A round glass flask, 280 to 350 mm across and up to 200 N loaded, has to hang in a support on a stirrer stand. The support surrounds the vertical stirring axis and is held from one side only.

Glass may touch nothing but a silicone strip, 3 mm thick and 8 mm high, that lines the support and leaves a 220 mm opening. The flask rests on the strip's upper inner edge.

A horizontal steel stem carries the support. Its end is 15.04 mm across and 45 mm long, and is pressed in, pointing at the axis. The clamp that holds the stem begins 198 mm from the axis, and the support must stay clear of it.

Spilled solvents and wiping with 70% ethanol are normal. We make 300 a year, and tooling for the whole stand, with several other large parts, is limited to $15,000.

The part joins a large thin ring to a thick boss, which would waste most of a machined block. A die would take too much of the tooling money, so I sand cast it in A356 with 1.5° draft, then powder coat it.

The ring is 258 mm outside and 22 mm high. The strip stands on a ledge 2 mm wide and overhangs it by 1 mm, so the ledge carries the load and the glass can't reach it. Above the strip the inner face slopes outward to the rim. A 350 mm flask clears that slope by about 1.7 mm, and smaller flasks by more.

The boss is 32 mm across and ends 193 mm from the axis, 5 mm short of the clamp. Its 15 mm hole is reamed 47 mm deep for the stem's 45 mm. A cone joins boss and ring, and is 24 mm across at the ring's outer face. The flask gives 200 x 129 / 1,357 = 19 MPa there, which is low for this alloy.

The part in build123d (millimetres):

```python
"""Ring."""

from math import radians, tan
from build123d import *

DRAFT = 1.5  # degrees, on all sand castings
RING_R = 129
RING_H = 22
RING_RIM = 4
RING_SEAT_R, RING_BORE_R = 113, 111  # the liner stands on the ledge between them
RING_BOSS_D, RING_BOSS_X, RING_NECK = 32, 193, 6
LINER_H = 8
STEM_PIN_D = 15
STEM_PIN_L = 45
UP = (Align.CENTER, Align.CENTER, Align.MIN)
DOWN = (Align.CENTER, Align.CENTER, Align.MAX)


def facing(origin, way):
    return Location(Plane(origin=origin, z_dir=way))


def drilled(place, d, depth):
    """A blind hole that ends in the drill's point, down from place."""
    with Locations(place):
        Cylinder(d / 2, depth, align=DOWN, mode=Mode.SUBTRACT)
    with Locations(place * Pos(0, 0, -depth) * Rot(180, 0, 0)):
        Cone(d / 2, 0, d / 2 / tan(radians(59)), align=UP, mode=Mode.SUBTRACT)


def ring_casting():
    lean, half = tan(radians(DRAFT)), RING_H / 2
    with BuildPart() as ring:
        with BuildSketch(Plane.XZ) as section:
            Polygon((RING_BORE_R + (half - LINER_H) * lean, -half), (RING_R - half * lean, -half), (RING_R, 0), (RING_R - half * lean, half), (RING_R - RING_RIM, half),
                    (RING_SEAT_R + LINER_H * lean, 0), (RING_SEAT_R, -LINER_H), (RING_BORE_R, -LINER_H), align=None)
            fillet(section.vertices().group_by(Axis.Y)[-1], 2.5)
            fillet(section.vertices().group_by(Axis.Y)[0], 1.5)
        revolve(axis=Axis.Z)
        with Locations(facing((RING_R - 2, 0, 0), (1, 0, 0))):
            Cone(half - 1, RING_BOSS_D / 2, RING_NECK, align=UP)
        with Locations(facing((RING_BOSS_X, 0, 0), (1, 0, 0))):
            Cylinder(RING_BOSS_D / 2, RING_BOSS_X - (RING_R - 2 + RING_NECK), align=DOWN)
    return ring.part


with BuildPart() as ring:
    add(ring_casting())
    drilled(facing((RING_BOSS_X, 0, 0), (1, 0, 0)), STEM_PIN_D, STEM_PIN_L + 2)

result = ring.part
```
